- Carries red light from a lamp inside a toy spider's head to four small eyes on the outside.
- Datum: top face of the lamp's circuit board, with the small surface-mounted lamp at the centre.
- The head has four upright holes, 2.1 mm in diameter, on a 3.2 mm square about the centre. Its outer face is 7 to 8 mm above the board and falls about 0.5 mm from the rear pair to the front pair.
- A ring inside the head, 9 mm across outside and 7 inside, ends 3.8 mm above the board. It is all there is to hold the piece down.
- The board reaches 5.3 mm ahead of the centre.
- Children will poke the eyes; none may come out.
- 100,000 a year.

The light has to reach four points from one lamp, so a single clear cup covers the lamp and carries four pegs. Polycarbonate is clear and tough, and moulds well at this size if its granules are dried first.

The cup is 3.8 mm high, exactly the space between board and ring, so screwing down the board shuts it in without a fastener. Moulding scatter may leave it tight or a tenth loose; either way it stays in. At 9 mm across it bears on the whole ring and stays on the board. Wall and roof are 1.2 mm, which leaves 2.6 mm of height for the lamp.

The pegs taper from 1.9 to 1.8 mm, so they enter the holes easily and leave the mould. They end in domes, 8.4 mm up at the rear and 7.9 in front, which follows the head's fall and makes them stand out like wet eyes. A poke pushes the cup onto the board, and no eye can be pulled out singly while its peg is whole. But the pegs are thinner than the holes, so an eye that snaps at its root comes out. Only the pegs centre the cup, so it may sit tight with a front peg against one side of its hole. A sideways shove can then bend that peg by 0.3 mm, 3.3 mm above its root, before the head stops it. That stretches the root by up to 3 x 0.95 x 0.3 / 3.3² = 8%, and polystyrene breaks at about 2%. So the piece is of clear polycarbonate, and the pegs' roots have a radius of 0.2 mm, about as much as the ring leaves room for. Polycarbonate yields at about 6% but breaks only beyond 50%, so the worst shove may leave an eye slightly bent, but it stays on.

The part in CadQuery (millimetres):

```python
"""Eye piece. A clear cup over the lamp, with four eyes that look through the head."""

import math
import cadquery as cq

BOARD_T = 1.2
EYES_X, EYE_D, EYE_PITCH, EYE_TOP = 24, 1.8, 3.2, 48.6
EYE_CUP_D, EYE_CUP_Z = 9, 44
EYE_ROOT_R = 0.2  # at the pegs' roots; with tough polycarbonate, it keeps a shoved eye from snapping off
EYE_BOARD = (14.5, 0, 39)


def tan(degrees):
    return math.tan(math.radians(degrees))


def post(d, root, tip, draft):
    """A drafted round post from height root to height tip, where it has its diameter."""
    return (
        cq.Workplane("XZ")
        .polyline([(0, root), (d / 2 + abs(tip - root) * tan(draft), root), (d / 2, tip), (0, tip)])
        .close()
        .revolve(360, (0, 0, 0), (0, 1, 0))
    )


EYES = [(EYES_X + i * EYE_PITCH / 2, j * EYE_PITCH / 2) for i in (-1, 1) for j in (-1, 1)]
EYE_BOARD_TOP = EYE_BOARD[2] + BOARD_T

height = EYE_CUP_Z - EYE_BOARD_TOP
eyes = post(EYE_CUP_D, 0, height, 1).cut(post(EYE_CUP_D - 2.4, -1, height - 1.2, 1))
for x, y in EYES:
    top = EYE_TOP - EYE_BOARD_TOP - 0.5 * (x > EYES_X)
    r = EYE_D / 2
    eye = (
        cq.Workplane("XZ", origin=(x - EYES_X, y, 0))
        .moveTo(0, height)
        .lineTo(r + 0.05, height)
        .lineTo(r, top - r)
        .threePointArc((r * math.sqrt(0.5), top - r + r * math.sqrt(0.5)), (0, top))
        .close()
        .revolve(360, (0, 0, 0), (0, 1, 0))
    )
    eyes = eyes.union(eye)

result = (
    eyes.edges("%CIRCLE")
    .filter(lambda edge: abs(edge.Center().z - height) < 0.1 and edge.Length() < EYE_CUP_D)
    .fillet(EYE_ROOT_R)
)
```
